- Job: the front or rear wall of a box column that carries one end of a milling bridge. Datum: the middle of this wall's lower edge.
- Below: it stands on a flat steel deck that reaches 205 mm to one side of the datum and 235 mm to the other.
- Above: it carries a flat cap, 690 mm wide, whose underside is 805 mm up.
- Sides: two upright plates close the column from 0 to 655 mm, with their outer faces at ±205 mm. Above them, closing plates follow whatever edge this wall has.
- Load: 18 kN downward, and 4 kN sideways in its own plane, acting 1110 mm above the datum when the bridge's slide brakes.
- The bridge's position depends on it, so stiffness matters more than strength.
- 120 a year; one piece should serve front and rear of both columns.

The deck allows 205 mm on one side, while the cap needs 345 mm each way. So the wall is 410 mm wide up to 655 mm, spreads at 45° to 690 mm, and ends in a 10 mm upright edge under the cap. Full width from the foot would overhang the deck by up to 140 mm.

It is 20 mm S235 plate, cut by laser, which gives the sloped edges at no extra cost. The downward load makes 18,000 / (410 x 20) = 2.2 MPa. The sideways load makes 4000 x 1110 / (20 x 410² / 6) = 7.9 MPa at the foot. Both are far below yield, but that does not show stiffness. Taken alone, as a cantilever 410 mm wide, the wall bends by 4000 x 1110³ / (3 x 210,000 x 20 x 410³ / 12) = 0.08 mm at the height of the sideways load. The side plates, once welded on, reduce this further.

The outline is symmetrical and has no holes, so the same piece fits all four places. Its plain edges are left for welding to deck, side plates and cap.

The part in FreeCAD (millimetres):

```python
"""Column face, lying flat: y runs up the wall from the middle of its lower edge, z through its thickness."""

import FreeCAD as App
import Part
from FreeCAD import Vector

PLATE = 20
COLUMN_W = 410
COLUMN_D = 310
FLARE = 140
FLARE_Z = 2010
PEDESTAL_TOP = 1355
CAPITAL = (COLUMN_W + 2 * FLARE, COLUMN_D, 30)
BEAM_Z = 2190


def mirrored(half):
    return [(-u, v) for u, v in half[::-1]] + list(half)


top, flare = BEAM_Z - CAPITAL[2] - PEDESTAL_TOP, FLARE_Z - PEDESTAL_TOP
corners = mirrored([(COLUMN_W / 2, 0), (COLUMN_W / 2, flare), (CAPITAL[0] / 2, flare + FLARE), (CAPITAL[0] / 2, top)])
points = [Vector(u, v, 0) for u, v in corners]
piece = Part.Face(Part.makePolygon(points + points[:1])).extrude(Vector(0, 0, PLATE))

result = piece
Part.show(result)
```
